Up to fifteen cables climb behind the equipment shelves of a mobile robot, each in its own lane. At each of two shelves, those that pass must be held apart and kept from sliding.

- Datum: middle of the shelf's rear edge. The shelf's top is flat and free for 14 mm ahead of the edge, 150 mm wide between the bends at its sides.
- The cables run vertically, 7 mm behind the edge, at 9 mm pitch from x = -63 to +63.
- Their diameters in that order are 4, 5, 4.5, 3, 4.5, 3, 3, 3.5, 4.5, 4, 4.5, 5, 5, 5 and 3 mm.
- Plugs are already fitted at both ends, and single cables must be replaceable from behind.
- Each place holds its cable's weight, up to 2 N with jolts, without cutting the jacket.
- Room: 20 mm behind the edge, 80 mm to each side.
- Indoors, up to 45 °C. Two per robot, 40 a year.

With plugs on both ends, no cable can be threaded through a closed hole. Each place is therefore a keyhole: a round seat with a slit to the rear edge, through which the cable is pushed in sideways.

Natural rubber, 6 mm thick, makes the grip itself. Each seat is 0.4 mm smaller than its cable, and each slit half the cable's diameter, so the rubber opens for the cable and closes behind it. There is no clip or tie to lose, and no hard edge on the jacket.

The strip is 144 x 30 mm. Its front 14 mm lie on the shelf for bonding, and the other 16 mm stand out behind and hold the seats. Between the three neighbouring 5 mm cables, 9 - 4.6 = 4.4 mm of rubber remains, so each tooth bends on its own.

A laser cuts all fifteen seats from sheet in one pass, with no die to pay for.

The model, in FreeCAD:

```python
"""Cable comb. Its origin lies on the shelf's top, 76 mm ahead of the middle of the rear edge; y points backward and z up."""

import math

import FreeCAD as App
import Part
from FreeCAD import Vector

RUBBER_T, RUBBER_GRIP = 6, 0.8  # sheet, and twice what each seat is cut smaller than its cable
COMB, COMB_Y, RISER_Y = (144, 30), 77, 83  # the cables climb behind the shelves, each gripped in a lane of a rubber comb
LANES = {"release": (-63, 4), "computer": (-54, 5), "service": (-45, 4.5), "serial": (-36, 3), "right lidar": (-27, 4.5), "reset": (-18, 3), "router": (-9, 3), "head": (0, 3.5),
         "left lidar": (9, 4.5), "stop": (18, 4), "lan": (27, 4.5), "charge": (36, 5), "camera": (45, 5), "switch": (54, 5), "timing": (63, 3)}  # x, the cable's diameter


def keyhole(at, d):
    """Grips a cable, which is pushed in sideways through a slit with its plugs on."""
    x, y = at
    r = (d - RUBBER_GRIP / 2) / 2
    w = d / 4  # half the slit's width
    h = math.sqrt(r**2 - w**2)  # where the slit meets the seat
    left, right = Vector(x - w, y + h, 0), Vector(x + w, y + h, 0)
    seat = Part.Arc(left, Vector(x, y - r, 0), right).toShape()
    slit = Part.makePolygon([right, Vector(x + w, y + 20, 0), Vector(x - w, y + 20, 0), left])
    return Part.Face(Part.Wire([seat] + slit.Edges))


part = Part.makeBox(*COMB, RUBBER_T, Vector(-COMB[0] / 2, COMB_Y - COMB[1] / 2, 0))
part = part.makeFillet(3, [e for e in part.Edges if e.BoundBox.ZLength > RUBBER_T / 2])
for x, d in LANES.values():
    part = part.cut(keyhole((x, RISER_Y), d).extrude(Vector(0, 0, RUBBER_T)))

result = part.removeSplitter()
Part.show(result)
```
